Each jaw lever in a lathe chuck swings on a pin like this, laid into open seats in the rear body and trapped there when the front body closes over it. Measured from the lever's mid-plane, the lever has a 14 mm bore and is 30 mm wide, and the seats, 11 mm wide and 10 mm high once closed, begin at 15.5 mm on both sides and have straight flanks to 25.5 mm. The lever presses with 12.7 kN in the seats' width direction and 6.3 kN in their depth, swings 22° in all, and gets its grease through the pin, from holes in the front body at 19.5 mm on each side to a groove in the middle of its bore. The yearly need is 1,800.

A round pin in a square seat would touch along lines only. So the ends have four flats, 10.98 by 9.98 mm, which bear on whole faces with 0.02 mm of play and also stop the pin from turning.

The middle 30 mm stays round at 13.97 mm, for the lever. At 50 mm overall, the ends stop just short of the seats' corner radii.

The combined load is √(12.7² + 6.3²) = 14.2 kN. Two end sections, each about 102 mm² with the grease hole taken out, carry it at 14,200 / 204 = 70 MPa in shear.

A 3 mm hole runs along the axis. Cross holes of 2 mm at 19.5 mm each side let grease in, and one in the middle lets it out to the lever.

The pin is parted from bright 16MnCr5 bar, drilled, milled flat at the ends, case-hardened against wear and ground.

The part in FreeCAD (millimetres):

```python
"""Lever pin. Its flat-sided ends bear on whole faces of their seats, for outside and inside gripping, and keep it from turning."""

import FreeCAD as App
import Part
from FreeCAD import Vector

SEAT_PLAY = 0.02
GREASE_D = 3
FEED_D = 2
SOLE_GROOVE_Y = 19.5
PIN_D, PIN_L, PIN_PLAY = 14, 50, 0.03
SEAT_W = 11
SEAT_H = 10
LEVER_W = 30

end_w = SEAT_W - SEAT_PLAY
end_h = SEAT_H - SEAT_PLAY
ends = Part.makeBox(end_w, end_h, PIN_L, Vector(-end_w / 2, -end_h / 2, -PIN_L / 2))
middle = Part.makeBox(PIN_D, PIN_D, LEVER_W, Vector(-PIN_D / 2, -PIN_D / 2, -LEVER_W / 2))
barrel = Part.makeCylinder((PIN_D - PIN_PLAY) / 2, PIN_L, Vector(0, 0, -PIN_L / 2))
pin = ends.fuse(middle).removeSplitter().common(barrel)

holes = [Part.makeCylinder(GREASE_D / 2, PIN_L + 2, Vector(0, 0, -PIN_L / 2 - 1))]
for z in (-SOLE_GROOVE_Y, 0, SOLE_GROOVE_Y):
    holes.append(Part.makeCylinder(FEED_D / 2, PIN_D + 2, Vector(0, -PIN_D / 2 - 1, z), Vector(0, 1, 0)))
for hole in holes:
    pin = pin.cut(hole)

result = pin.removeSplitter()
Part.show(result)
```
